The moving top frame has a deck sheet with three arms. Between each two arms runs a beam, and that is this part. It stiffens the deck's edge and stops the arms from twisting against each other; at 0.61 g the frame carries 9.5 kN sideways.

Datum: the frame's centre, y out through the beam's middle, x along it, heights from the deck's underside. The deck's edge is straight at y 388 as far as x ±242. There it turns outward by 30° and runs another 192 mm along the arms. Inside, two cross walls meet the beam at x ±164, from 109 mm below the deck up to it. Flat tie strips are screwed on from below, their undersides 119 mm below the deck, with M6 at x ±26 and ±48, y 366.

All joints except the strips are welded. 120 a year.

A sheet of 4 mm hanging from the deck becomes a stiff beam once its lower edge is folded, because deck and flange then work as the two chords. So I laser-cut S235 and fold a flange 44 mm deep inward, with its upper face 119 mm under the deck. The tie strips' M6 screws pass through it in 6.6 mm holes.

The ends are bent 30° and run on along the arms as skirts 30 mm deep. The beam thus follows the whole edge between two arms in one piece, and no joint falls at the corner, where the stress turns. A slope leads from the full depth to the skirt.

Three triangular windows lie in the middle of the web, between the chords, and leave slanted struts. The row stops there because the next two, at x ±154, would lie where the cross walls meet the web: 44 mm of each wall's 109 mm edge would face a hole and couldn't be welded. S235 suits the welding.

The part in build123d (millimetres):

```python
"""Top beam. The deck's underside is at z 898 here; x and y are the brief's."""

import math
from build123d import *

DECK_Z = 912
SHEET = 4
PLATE = 10
CLEAR = {4: 4.5, 5: 5.5, 6: 6.6, 8: 9, 10: 11, 12: 13.5, 14: 15.5, 16: 17.5, 20: 22}
TOP_R = 596
TOP_HALF = 215
TOP_UNDER = DECK_Z - PLATE - SHEET
BEAM_R, BEAM_LOW, BEAM_FLANGE, SKIRT_LOW = 388, 775, 44, 868
TIE_SCREWS = [(26, 366), (48, 366)]


def sin(angle):
    return math.sin(math.radians(angle))


def cos(angle):
    return math.cos(math.radians(angle))


def tan(angle):
    return math.tan(math.radians(angle))


def both(half):
    """An outline that is symmetric about the y axis, from its right half, drawn upward."""
    return [*half, *((-p[0], *p[1:]) for p in reversed(half) if p[0])]


def at_corner(x, y):
    """A point of an arm, x across it and y out from the frame's centre, in the beam's coordinates, with x toward that arm."""
    return y * cos(30) - x * sin(30), x * cos(30) + y * sin(30)


def outline(points, mode=Mode.ADD):
    """Adds a polygon to the sketch; a point (x, y, r) is a corner rounded by r."""
    corners = [Vector(p[0], p[1]) for p in points]
    runs = []
    for k, (point, corner) in enumerate(zip(points, corners)):
        if len(point) == 2:
            runs.append([corner])
            continue
        back, on = ((corners[(k + step) % len(corners)] - corner).normalized() for step in (-1, 1))
        half = back.get_angle(on) / 2
        reach, bulge = point[2] / tan(half), point[2] / sin(half) - point[2]
        runs.append([corner + back * reach, corner + (back + on).normalized() * bulge, corner + on * reach])
    edges = [Edge.make_three_point_arc(*run) for run in runs if len(run) == 3]
    edges += [Edge.make_line(a[-1], b[0]) for a, b in zip(runs, runs[1:] + runs[:1]) if (a[-1] - b[0]).length > 1e-6]
    face = Face(Wire(edges))
    add(face if face.normal_at().Z > 0 else -face, mode=mode)


def triangles(count, pitch, low, high, r, middle=True):
    """A row of equilateral windows that point down and up in turn, the middle one down."""
    half = (high - low + r) * tan(30)
    for k in range(-(count // 2), count // 2 + 1):
        base, tip = (low, high + r) if k % 2 else (high, low - r)
        if k or middle:
            outline([(k * pitch - half, base, r), (k * pitch + half, base, r), (k * pitch, tip, r)], Mode.SUBTRACT)


def holes(plane, points, d, depth=30):
    """Holes square to a plane, reaching half the depth to each side of it."""
    with Locations(*(plane.location * Pos(*p) for p in points)):
        Cylinder(d / 2, depth, mode=Mode.SUBTRACT)


def setback(angle, radius):
    """From the corner where two faces would meet to the start of the bend between them."""
    return radius * tan(abs(angle) / 2)


def bend_axis(plane, a, b, angle, t, r):
    p, q = plane.from_local_coords(a), plane.from_local_coords(b)
    return Axis(p + plane.z_dir * (t + r), p - q) if angle > 0 else Axis(p - plane.z_dir * r, q - p)


def folded(plane, a, b, angle, t, r=None):
    """The plane of a flange beyond a bend along a-b. Its coordinates run on from those of the sheet."""
    axis = bend_axis(plane, a, b, angle, t, r or t)
    way = Axis((0, 0, 0), axis.direction)
    origin = axis.position + (plane.origin - axis.position).rotate(way, abs(angle))
    return Plane(origin, x_dir=plane.x_dir.rotate(way, abs(angle)), z_dir=plane.z_dir.rotate(way, abs(angle)))


def fold(plane, a, b, angle, t, r=None):
    """Adds a bend to a sheet that lies on the plane, left of a-b; a positive angle folds up. Gives the flange's plane."""
    p, q, up = plane.from_local_coords(a), plane.from_local_coords(b), plane.z_dir * t
    revolve(Face(Wire.make_polygon([p, q, q + up, p + up])), bend_axis(plane, a, b, angle, t, r or t), abs(angle))
    return folded(plane, a, b, angle, t, r)


def flange(plane, a, b, angle, t, length, corner=5):
    """A bend with a plain flange of that length beyond it."""
    beyond = fold(plane, a, b, angle, t)
    out = (Vector(*b) - Vector(*a)).normalized().cross(Vector(0, 0, 1)) * length
    with BuildSketch(beyond, mode=Mode.PRIVATE) as leg:
        outline([a, (a[0] + out.X, a[1] + out.Y, corner), (b[0] + out.X, b[1] + out.Y, corner), b])
    extrude(leg.sketch, t, dir=beyond.z_dir)


def upright(y):
    """The plane at y with coordinates x and z; a sheet on it grows toward -y."""
    return Plane.XZ.offset(-y)


def top_face(z):
    return Plane.XY.offset(z)


SKIRT_ROOT = (BEAM_R - TOP_HALF * cos(30)) / sin(30)

face, back = upright(BEAM_R), setback(30, SHEET)
half, low = at_corner(TOP_HALF, SKIRT_ROOT)[0] - back, BEAM_LOW + 2 * SHEET
with BuildPart() as beam:
    with BuildSketch(face):
        outline(both([(half - 8, low), (half, low), (half, TOP_UNDER)]))
        triangles(3, 77, 808, 866, 3)  # the web stays whole where the cross walls are welded to it
    extrude(amount=SHEET)
    flange(face, (8 - half, low), (half - 8, low), 90, SHEET, BEAM_FLANGE - 2 * SHEET)
    holes(top_face(BEAM_LOW), [(side * x, r) for x, r in TIE_SCREWS for side in (-1, 1)], CLEAR[6], 12)
    for side in (-1, 1):
        with BuildSketch(fold(face, *[(side * half, low), (side * half, TOP_UNDER)][::side], -30, SHEET)):
            end = half + TOP_R - SKIRT_ROOT - back
            outline([(side * half, low), (side * (half + 52), SKIRT_LOW, 8), (side * end, SKIRT_LOW, 6), (side * end, TOP_UNDER), (side * half, TOP_UNDER)])
        extrude(amount=SHEET)

result = beam.part
```
